Two of these carry a 175 kg electronics cabinet on its castors and levelling feet; 80 are needed a year. Each runs front to back under the cabinet's base ring and is joined to two cross tubes, 38 mm wide with 724 mm clear between them. Measured from mid-length, castor stems (M12, 15 mm long) enter from below at ±215 mm, and levelling feet (M12) at ±330 mm. A 1.5 mm floor sheet lies on top, has 14 mm holes over the stems, and is held by M5 screws at ±140 mm. It ends 6 mm short of each tube. A kick plate's flange, 2.7 mm thick, is screwed flat under the front tube and covers the front 24 mm of its width. On an uneven floor two diagonal castors take the whole weight, 860 N each, and the wheel trails its stem by 30 mm. The cabinet stands indoors.

This is a short beam with threads in it, so I saw it from 80 × 10 mm flat bar in S235, which welds to the tubes without preparation. At 750 mm long it laps 13 mm under each tube, enough for a weld on top of the bar, along the tube's inner edge and within the 6 mm that the floor sheet leaves free. The bar's ends stay unwelded, as the front one stops only 1 mm from the kick plate's flange.

The castor hole is the critical section. With 860 N at 147 mm from the tube, and the wheel's 30 mm trail added, the moment is about 121 N·m. The bar less its 12 mm hole has a section modulus of 68 × 10² / 6 = 1,130 mm³, which gives 107 MPa, under half of the steel's 235 MPa yield.

The 10 mm thickness also gives the M12 stems nearly six pitches of thread, so no nuts are needed on top. The stems stand 5 mm proud, through the floor sheet's holes. The hole pattern is symmetrical, so the bar fits either side and either way round.

The model, in CadQuery:

```python
"""Bearer."""

import cadquery as cq

FLOOR_SCREWS = (-140, 140)
BEARER_W = 80
BEARER_T = 10
BEARER_L = 750
CASTOR_Y, FOOT_Y = 215, 330  # from the middle
STEM_HOLES = (-FOOT_Y, -CASTOR_Y, CASTOR_Y, FOOT_Y)

result = (
    cq.Workplane("XY")
    .rect(BEARER_W, BEARER_L)
    .extrude(BEARER_T)
    .faces(">Z")
    .workplane(origin=(0, 0, BEARER_T))
    .pushPoints([(0, y) for y in STEM_HOLES])
    .hole(12)
    .faces(">Z")
    .workplane(origin=(0, 0, BEARER_T))
    .pushPoints([(0, y) for y in FLOOR_SCREWS])
    .hole(5)
)
```
